- Tail end of an underwater vehicle: houses an upright thruster and carries the fixed fins that steady its course.
- Datum: front face, on the hull's axis. A neck 50 across and 12 long, with a bore of 32, enters here; the hull outside it is 62 across.
- Six 2.9 mm tapping screws hold the neck, 6 behind the face, at 0, 60, 120, 180, 240 and 285 degrees, counted from port over the top.
- The thruster's axis is 62 behind the datum. Its motor drops in from above on four arms, diagonal to the hull, with ends 7.4 square at radius 38.4, centred 10.5 above the axis and screwed radially with one 2.9 mm tapping screw each.
- The 70 mm propeller turns under the arms and pushes 56 N up or down. Its hub is 39 across and ends 27 below the hull's axis, with screw heads 1.7 high under it.
- A 5 mm cable runs forward 13 above the axis, with a 15 mm plug. A grommet, flange 20 x 2, seals round it.
- Sea water; 40 a year.

Duct, fins, neck socket and cable way in one piece would need a complicated mould, so at 40 a year I print it in PA12 and paint it.

The duct is 88 across with a throat of 73, which leaves 1.5 round the propeller. Pockets open at the top let the four arms drop in, and the screw heads sink into the wall. Below the propeller a cone on two side struts closes the wake behind its hub.

Four fins stand 35 degrees from level and reach radius 112. They meet the duct's sides about 31 above and below the axis, so the rim rises to 33 there and falls towards bow and stern. The fins thin from 6.4 to 2.2.

A 16 mm way passes the plug. In front of it is a recess 20.5 across and 2 deep, where the neck traps the grommet's flange.

The part in CadQuery (millimetres):

```python
"""Tail. The origin is on the hull's axis, 112 behind the brief's datum; x runs forward, y to port and z up."""

import cadquery as cq

NECK_X = 112
NECK_R = 31
NECK_SEAT_R = 25
NECK_SEAT = 12
NECK_SCREW_R = 27.2
NECK_BEARINGS = (0, 60, 120, 180, 240, 285)  # the last is out of step, so that the tail fits one way
TAIL_X, TAIL_R, TAIL_RIM, TAIL_RIM_LONG, TAIL_DROP = 50, 44, 33, 53, 8
FIN_ANGLE = 35
FIN_ROWS = [(4, 105, 6.4), (22, 102, 6.2), (40, 94, 5.8), (58, 82, 5.2), (76, 65, 4.5), (94, 42, 3.7), (104, 24, 3.1), (112, 6, 2.2)]  # radius, chord, thickness
TAIL_WAY_D = 16
TAIL_GROMMET_D = 20
TAIL_GROMMET_LIP = 2
DUCT_HALF = 24
THROAT_R = 36
HUB_R = 19.5
WAKE_CONE = -22
WAKE_CONE_TIP = -50
ARM_Z, ARM_R, ARM_FOOT, ARM_SCREW_R, ARM_BEARINGS = 18.5, 38.4, 7.4, 40.6, (45, 135, 225, 315)
LEAD_Z = 21


def turned(points):
    """A solid of revolution about x, from its half section's corners."""
    return cq.Workplane("XY").polyline(points).close().revolve(360, (0, 0, 0), (1, 0, 0))


def foil(chord, thick, tail, origin):
    """A streamlined section from its trailing edge at the origin to its nose at +x."""
    side = [(0, tail / 2), (0.4 * chord, 0.39 * thick + 0.11 * tail), (0.7 * chord, thick / 2), (0.88 * chord, 0.42 * thick), (0.97 * chord, 0.25 * thick)]
    points = [*side, (chord, 0), *[(u, -v) for u, v in side[::-1]]]
    return (
        cq.Workplane("XY", origin=origin)
        .spline(points, parameters=[0, 4, 7, 9, 10.2, 11, 11.8, 13, 15, 18, 22])
        .close()
        .val()
    )


def ogive(base, tip):
    """A hub cone about z."""
    return (
        cq.Workplane("XZ")
        .spline(
            [(HUB_R, base), (0.72 * HUB_R, base + 0.6 * (tip - base)), (0, tip)],
            tangents=[(0, tip - base), (-HUB_R, 0.2 * (tip - base))],
        )
        .lineTo(0, base)
        .close()
        .revolve(360, (0, 0, 0), (0, 1, 0))
    )


def screw_way(seat, depth):
    """Room for a screw whose head bears on the seat: the head outward, the shank inward."""
    return seat.circle(3.1).extrude(5).moveTo(0, 0).circle(1.6).extrude(-depth)


def motor_seat(body, at, struts):
    """Adds the wake cone on its struts to the duct, and cuts the pockets and screw holes for the motor base."""
    body = body.union(ogive(WAKE_CONE, WAKE_CONE_TIP).translate(at))
    strut = (
        cq.Workplane("XZ")
        .polyline([(14, WAKE_CONE - 1), (HUB_R + 1, WAKE_CONE), (THROAT_R + 2, -16), (THROAT_R + 2, 0.6 - DUCT_HALF), (14, -31)])
        .close()
        .extrude(1.3, both=True)
    )
    for a in struts:
        body = body.union(strut.rotate((0, 0, 0), (0, 0, 1), a).translate(at))
    pocket = cq.Workplane("XY", origin=(ARM_R + 0.2 - 3, 0, ARM_Z - ARM_FOOT / 2)).box(6, ARM_FOOT + 0.4, 30, centered=(True, True, False))
    screw = screw_way(cq.Workplane("YZ", origin=(ARM_SCREW_R, 0, ARM_Z)), 3)
    for a in ARM_BEARINGS:
        for tool in (pocket, screw):
            body = body.cut(tool.rotate((0, 0, 0), (0, 0, 1), a).translate(at))
    return body


NECK_ROW_X = NECK_X - NECK_SEAT / 2
NECK_SEAT_DEEP = NECK_SEAT + 0.3
TAIL_MOTOR = (TAIL_X, 0, -TAIL_DROP)
TAIL_WAY = (NECK_X - NECK_SEAT_DEEP - TAIL_GROMMET_LIP, 0, LEAD_Z - TAIL_DROP)  # under the grommet's flange, in line with the motor's cable

tail = cq.Workplane("XY", origin=(TAIL_X, 0, 0)).cylinder(2 * TAIL_RIM + 2, TAIL_R)
# the rim rises at the sides, where the fins meet it
tail = tail.intersect(
    cq.Workplane("XZ", origin=(TAIL_X, 0, 0)).ellipse(TAIL_RIM_LONG, TAIL_RIM).extrude(TAIL_R + 1, both=True)
)
tail = tail.union(turned([(76, 0), (76, 22), (96, 27), (NECK_X - NECK_SEAT + 2, NECK_R - 1), (NECK_X, NECK_R), (NECK_X, 0)]))
tail = tail.union(turned([(0, 0), (0, 7), (12, 10), (12, 0)]).faces("<X").edges().fillet(3))

fin = cq.Workplane(obj=cq.Solid.makeLoft([foil(chord, thick, 1.4, (0.5, 0, r)) for r, chord, thick in FIN_ROWS]))
for a in (FIN_ANGLE, 180 - FIN_ANGLE, 180 + FIN_ANGLE, -FIN_ANGLE):
    tail = tail.union(fin.rotate((0, 0, 0), (1, 0, 0), a - 90))

tail = tail.cut(cq.Workplane("XY", origin=(TAIL_X, 0, 0)).cylinder(4 * TAIL_R, THROAT_R + 0.5))
tail = motor_seat(tail, TAIL_MOTOR, (90, 270))
tail = tail.cut(cq.Workplane("YZ", origin=(NECK_X, 0, 0)).circle(NECK_SEAT_R + 0.25).extrude(-NECK_SEAT_DEEP))

# way for the motor's cable and plug, and a recess in which the neck traps the grommet's flange
tail = tail.cut(cq.Workplane("YZ", origin=TAIL_WAY).circle(TAIL_WAY_D / 2).extrude(-20))
tail = tail.cut(cq.Workplane("YZ", origin=TAIL_WAY).circle(TAIL_GROMMET_D / 2 + 0.25).extrude(NECK_SEAT))

neck_screw = screw_way(cq.Workplane("ZX", origin=(NECK_ROW_X, NECK_SCREW_R, 0)), 4)
for a in NECK_BEARINGS:
    tail = tail.cut(neck_screw.rotate((0, 0, 0), (1, 0, 0), a))

result = tail
```
